This is the light ring of a toy quadcopter. It spins at 500 rpm about one of its diameters, the x axis, and its lights draw a ball of at most 180 mm. Zero is the ring's centre.

The propeller tips reach 73.5 mm from zero. At each end it sits on an axle: a 4.5 mm tube up to |x| = 64, then a tenon 3 mm wide. The tenons end at x = +72.5 and x = -70. The tubes carry the lights' two poles, so the ring must not go on reversed. Under each tube, at |x| = 62.6, a bronze contact 2 mm wide and 0.12 mm thick lies across the hub, and the tube bends it down by 0.2 mm. It is soldered to a lead of the LED strip before it goes in, and has a 1 mm hole at y = +4.5 in the +x hub and y = -4.5 in the -x hub.

A separate cap closes each end from above, down to the axle's middle plane. Its boss for the end screw stops 1.1 mm above that plane, and its outer end, from a radius of 76.4 mm, 3.35 mm above it. Each of its side walls has two notches, 2.2 mm wide and 1.8 mm high from that plane, at |x| = 64.3 and 69.2. It has 1.6 mm holes for 1.4 mm screws at |x| = 58, 5.1 mm to either side, and at |x| = 74.3 on the axis. The screws reach 3 mm into the ring.

An LED strip, 4 mm wide and 0.2 mm thick with 24 LEDs that stand 0.7 mm proud of its outer face, runs round the ring and must shine through it. A child may push the rim with 4 N. Keep it light. 100,000 a year.

A 160 mm ring is enough: its inner face lies at 76.6 mm, 3.1 mm outside the propeller tips.

White ABS lets the light through and is moulded in one piece with the lower halves of both hubs. The band is 3.4 mm thick and 6.5 mm high. It is a channel open downward, with side walls of about 1 mm. The strip is pushed in from below and springs over eight ledges. Steel that reaches through slots in the top forms these ledges, so no slides are needed.

In each hub a saddle carries the tube and two seats take the tenon. Bosses receive the three screws. At the -x end a small rib stands just beyond 70 mm. It bars the longer tenon, so the ring's ends can't be swapped. The tenon is almost square, so the ring can still go on upside down, but that leaves the poles right.

A push at the rim bends the band where it meets the hub. Honeycomb brackets with 0.92 mm walls tie the two together for some 30 mm to each side, with little weight.

The part in CadQuery (millimetres):

```python
"""Ring."""

import math
import cadquery as cq

WALL, STOUT_WALL = 0.92, 1.05  # covers are as thin as ABS fills; what carries something is stouter
DRAFT = 1.0
RIB_DRAFT = 0.6
SHUT_DRAFT = 3.0  # edges along which cavity and core shut on each other lean that much
SIDES = (-1, 1)
PILOT_D = 1.1
BOSS_D = 2.9
CRUSH = 0.08
RING_D, RING_THICK, RING_HEIGHT = 160, 3.4, 6.5
RING_R, RING_INNER_R = RING_D / 2, RING_D / 2 - RING_THICK
CHANNEL, RING_STEP = (RING_INNER_R + 1, RING_R - 1.04), -1.7  # its radii, and where the inner wall ends
LEDGE_R, LEDGE_TOP, LEDGE_WIDTH, LEDGES_AT = 78.35, -1.95, 4.4, (15, 60, 120, 165)  # the LED strip stands on these, between its LEDs
SWELL_LINE, SWELL_R = [(8.2, RING_HEIGHT / 2), (3.2, 5)], RING_R - 1.2  # the band swells round each hub: y, z, and its inner radius
SLOT_ANGLE, SLOT_PITCH, SLOTS_A_SIDE = 16, 26, 7
CELL_SIDE, CELL_TURN, CELL_FIRST, COMB_HEIGHT = 5, -9.5, (67.3, 11.2), 3.4
HUB_START, HUB_END = 54, 79
HUB_SECTION = [(7.2, 0), (7.1, 1.9), (5.7, 3.6), (2.8, 5)]  # y, z
HUB_SCREWS = [(58, -5.1, 3), (58, 5.1, 3), (74.3, 0, 4.1)]  # x, y, z of the seat
HUB_SADDLE_X, HUB_SEATS_X, HUB_GRIP = 60.4, (64.9, 68.2), 3
TUBE_D = 4.5
TUBE_END = 64
TENON_WIDTH = 3
CORE_ENDS = (-70, 72.5)  # the hub at -x takes only the shorter tenon, so that the ring's poles can't be swapped
HUB_CONTACT_X, HUB_CONTACT_SPAN, HUB_CONTACT_WIDTH, HUB_CONTACT_THICK = 62.6, 7.6, 2, 0.12
HUB_CONTACT_Z = 0.2 - TUBE_D / 2 - HUB_CONTACT_THICK
HUB_PEG_Y = 4.5
HUB_PEG_D = 1


def tan(degrees):
    return math.tan(math.radians(degrees))


def polar(radius, degrees, centre=(0, 0)):
    return (centre[0] + radius * math.cos(math.radians(degrees)), centre[1] + radius * math.sin(math.radians(degrees)))


def both_sides(half):
    """A closed outline from its half at +x."""
    return [*half, *((-x, y) for x, y in reversed(half) if x)]


def drawn(x0, x1, y0, y1, root, tip, draft):
    """An oblong at height root, extruded up or down to tip and narrowing by the draft."""
    plane = cq.Plane(origin=((x0 + x1) / 2, (y0 + y1) / 2, root), xDir=(1, 0, 0), normal=(0, 0, tip - root))
    return cq.Workplane(plane).rect(x1 - x0, y1 - y0).extrude(abs(tip - root), taper=draft)


def block(x0, x1, y0, y1, z0, z1):
    corner = (min(x0, x1), min(y0, y1), min(z0, z1))
    return cq.Workplane("XY", origin=corner).box(abs(x1 - x0), abs(y1 - y0), abs(z1 - z0), centered=False)


def post(x, y, root, tip, d, draft=RIB_DRAFT):
    """A round post or core pin, d across at its tip."""
    height, foot, way = abs(tip - root), cq.Vector(x, y, root), cq.Vector(0, 0, tip - root)
    if draft:
        solid = cq.Solid.makeCone(d / 2 + height * tan(draft), d / 2, height, foot, way)
    else:
        solid = cq.Solid.makeCylinder(d / 2, height, foot, way)
    return cq.Workplane(obj=solid)


def spun(body, angle):
    return body.rotate((0, 0, 0), (0, 0, 1), angle)


def turned(section, angle=360):
    """A section in r, z revolved about z, evenly to both sides of +x."""
    return spun(cq.Workplane("XZ").polyline(section).close().revolve(angle, (0, 0, 0), (0, 1, 0)), -angle / 2)


def shifted(line, by):
    """The points of a smooth open line, moved to its left."""
    out = []
    for k, (u, v) in enumerate(line):
        (u0, v0), (u1, v1) = line[max(k - 1, 0)], line[min(k + 1, len(line) - 1)]
        run = math.hypot(u1 - u0, v1 - v0)
        out.append((u - by * (v1 - v0) / run, v + by * (u1 - u0) / run))
    return out


def pilot(x, y, top, depth):
    """A pilot hole for a tapping screw, with its lead-in."""
    return post(x, y, top, top - depth, PILOT_D, 0).union(post(x, y, top, top - 0.25, PILOT_D, 35))


HUBS = (0, 180)
LEDGES = [s * angle for s in SIDES for angle in LEDGES_AT]
SLOT_R = (CHANNEL[0] + 0.11, CHANNEL[1] - 0.11)


def ring_channel():
    """The channel for the LED strip, open downward."""
    lean = (RING_HEIGHT - WALL) * tan(DRAFT)
    (inner, outer), top = CHANNEL, RING_HEIGHT / 2 - WALL
    return turned([(inner, -RING_HEIGHT / 2), (outer, -RING_HEIGHT / 2), (outer - lean, top), (inner + lean, top)])


def hub_form(x0, x1, wall=0.0):
    """The half of a hub below the axle, or the room in it."""
    line = shifted([*HUB_SECTION, (0, HUB_SECTION[-1][1])], wall)[:-1]
    line[0], line[-1] = (HUB_SECTION[0][0] - wall, 0), (line[-1][0], HUB_SECTION[-1][1] - wall)
    ends = [
        cq.Wire.makePolygon([cq.Vector(x + lean * z * tan(DRAFT), y, -z) for y, z in both_sides(line)], close=True)
        for x, lean in ((x0, 1), (x1, -1))
    ]
    form = cq.Workplane(obj=cq.Solid.makeLoft(ends, True))
    if wall:
        return form
    middle = (x0 + x1) / 2
    return form.edges().filter(lambda e: abs(e.Center().x - middle) < 0.1 and abs(e.Center().z) > 1).fillet(1.2)


def hub_half(end):
    """Half a hub with a saddle for the tube and two seats for the axle's tenon; the first seat is the tube's stop."""
    hub = hub_form(HUB_START, end).cut(hub_form(HUB_START + STOUT_WALL, end + 1, STOUT_WALL))
    depth = -HUB_SECTION[-1][1]
    inside = drawn(HUB_SADDLE_X - 0.7, HUB_SADDLE_X + 0.7, -3.3, 3.3, depth, 0, RIB_DRAFT)
    for x in HUB_SEATS_X:
        inside = inside.union(drawn(x - 0.8, x + 0.8, -2.9, 2.9, depth, 0, RIB_DRAFT))
    for s in SIDES:  # two ledges for the contact, one with a peg
        inside = inside.union(block(HUB_CONTACT_X - HUB_CONTACT_WIDTH / 2, HUB_CONTACT_X + HUB_CONTACT_WIDTH / 2, s * HUB_CONTACT_SPAN / 2, s * HUB_SECTION[0][0], depth, HUB_CONTACT_Z))
    inside = inside.union(post(HUB_CONTACT_X, HUB_PEG_Y, HUB_CONTACT_Z, HUB_CONTACT_Z + 1, HUB_PEG_D + 0.04, 0))
    tube = cq.Workplane("YZ", origin=(HUB_START - 1, 0, 0)).circle((TUBE_D - CRUSH) / 2).extrude(HUB_SADDLE_X + 2 - HUB_START)
    tenon = block(TUBE_END, CORE_ENDS[1], -TENON_WIDTH / 2, TENON_WIDTH / 2, 0, -(TENON_WIDTH / 2 - CRUSH / 2))
    return hub.union(inside.intersect(hub_form(HUB_START + WALL / 2, end + 1, WALL / 2))).cut(tube).cut(tenon)


def comb_walls():
    """The walls of one honeycomb bracket, as pairs of points."""
    centres = [polar(k * CELL_SIDE * math.sqrt(3), 90 + CELL_TURN, CELL_FIRST) for k in range(3)]
    corner = lambda cell, k: polar(CELL_SIDE, CELL_TURN + 60 * k, centres[cell])
    walls = [(corner(cell, k), corner(cell, k + 1)) for cell in range(3) for k in (0, 1, 2, 3, 5)]
    walls[3] = (corner(0, 3), polar(0.9, CELL_TURN - 60, corner(0, 4)))
    return [*walls, (corner(0, 0), polar(CELL_SIDE, CELL_TURN, corner(0, 0)))]


def combs():
    """The honeycomb brackets at both sides of a hub."""
    sketch = cq.Sketch()
    for (x0, y0), (x1, y1) in comb_walls():
        angle = math.degrees(math.atan2(y1 - y0, x1 - x0))
        sketch = sketch.push([((x0 + x1) / 2, (y0 + y1) / 2)]).slot(math.hypot(x1 - x0, y1 - y0), WALL, angle)
    comb = (
        cq.Workplane("XY", origin=(0, 0, -COMB_HEIGHT / 2))
        .placeSketch(sketch.reset().clean())
        .extrude(COMB_HEIGHT)
        .intersect(post(0, 0, -COMB_HEIGHT, COMB_HEIGHT, 2 * RING_INNER_R + WALL, 0))
        .cut(block(0, RING_R, -1, HUB_SECTION[0][0] - WALL, -COMB_HEIGHT, COMB_HEIGHT))
    )
    return comb.union(comb.mirror("XZ"))


def lead_notch():
    """Where the strip's lead, with its contact, is drawn from the channel into the hub."""
    return block(RING_INNER_R - 0.5, CHANNEL[1] - 0.3, 1.8, 4.4, 0.4, RING_HEIGHT / 2)


def ledge_bay(section):
    """A section in r, z over the width of one ledge, whose ends lean."""
    ends = drawn(RING_INNER_R - 2, RING_R + 2, -LEDGE_WIDTH / 2, LEDGE_WIDTH / 2, RING_HEIGHT / 2, -RING_HEIGHT, SHUT_DRAFT)
    return turned(section, SLOT_ANGLE).intersect(ends)


def ledge_shaft():
    """The room over a ledge, which is formed through the slot above it."""
    lean = (RING_HEIGHT / 2 - LEDGE_TOP) * tan(RIB_DRAFT)
    return ledge_bay([(SLOT_R[0], RING_HEIGHT / 2), (SLOT_R[1], RING_HEIGHT / 2), (SLOT_R[1] - lean, LEDGE_TOP), (SLOT_R[0] + lean, LEDGE_TOP)])


def ledge():
    """The strip's lower edge slides up its ramp and springs in over it."""
    inner, outer, top = RING_INNER_R + 0.1, RING_R - 0.3, RING_HEIGHT / 2 - WALL
    section = [(inner, top), (outer, top), (outer, LEDGE_TOP), (LEDGE_R, LEDGE_TOP), (LEDGE_R, LEDGE_TOP - 0.5), (CHANNEL[0], -RING_HEIGHT / 2), (inner, -RING_HEIGHT / 2)]
    return ledge_bay(section).cut(ledge_shaft())


def swell():
    """The band's outer wall rises flush to the height of the hub."""
    (foot, low), (crown, high) = SWELL_LINE
    outline = (
        cq.Workplane("YZ", origin=(RING_R - 3, 0, 0))
        .polyline(both_sides([(crown, -high), (foot, -low), (foot, low), (crown, high)]))
        .close()
        .extrude(4)
        .edges("|X")
        .edges(">Z or <Z")
        .fillet(5)
    )
    outer = RING_R - high * tan(DRAFT)
    return turned([(RING_R, 0), (outer, high), (SWELL_R, high), (SWELL_R, -high), (outer, -high)], 20).intersect(outline)


end = hub_half(HUB_END).intersect(post(0, 0, 0, -10, 2 * RING_INNER_R + WALL - 0.2))
end = end.union(hub_form(HUB_END - 4, HUB_END).intersect(turned([(RING_INNER_R - 0.3, 0), (CHANNEL[0] - 0.08, 0), (CHANNEL[0] - 0.18, -6), (RING_INNER_R - 0.45, -6)])))
for x, y, seat in HUB_SCREWS:
    end = end.union(post(x, y, *((0, -4.4) if y else (-4.4, seat - HUB_GRIP)), BOSS_D + 0.2))
for x, y, seat in HUB_SCREWS:
    end = end.cut(pilot(x, y, seat - HUB_GRIP, 3.6))
end = end.union(swell()).union(combs())

lean, (inner, outer) = RING_HEIGHT / 2 * tan(DRAFT), SLOT_R
ring = turned([(RING_R, 0), (RING_R - lean, RING_HEIGHT / 2), (RING_INNER_R + lean, RING_HEIGHT / 2), (RING_INNER_R, 0), (RING_INNER_R - RING_STEP * tan(DRAFT), RING_STEP), (CHANNEL[1], RING_STEP), (CHANNEL[1], -RING_HEIGHT / 2), (RING_R - lean, -RING_HEIGHT / 2)])
for hub in HUBS:
    ring = ring.union(spun(end, hub))
ring = ring.union(drawn(CORE_ENDS[0] - 1.6, CORE_ENDS[0] - 0.2, -0.8, 0.8, WALL / 2 - HUB_SECTION[-1][1], 0, RIB_DRAFT))  # bars the longer tenon
ring = ring.cut(ring_channel())
for hub in HUBS:
    ring = ring.cut(spun(lead_notch(), hub))
slot = turned([(inner, 0), (outer, 0), (outer, RING_HEIGHT), (inner, RING_HEIGHT)], SLOT_ANGLE)
for s in SIDES:
    for k in range(SLOTS_A_SIDE):
        ring = ring.cut(spun(slot, 90 * s + SLOT_PITCH * (k - SLOTS_A_SIDE // 2)))
strip_ledge = ledge()
for at in LEDGES:
    ring = ring.union(spun(strip_ledge, at))

result = ring
```
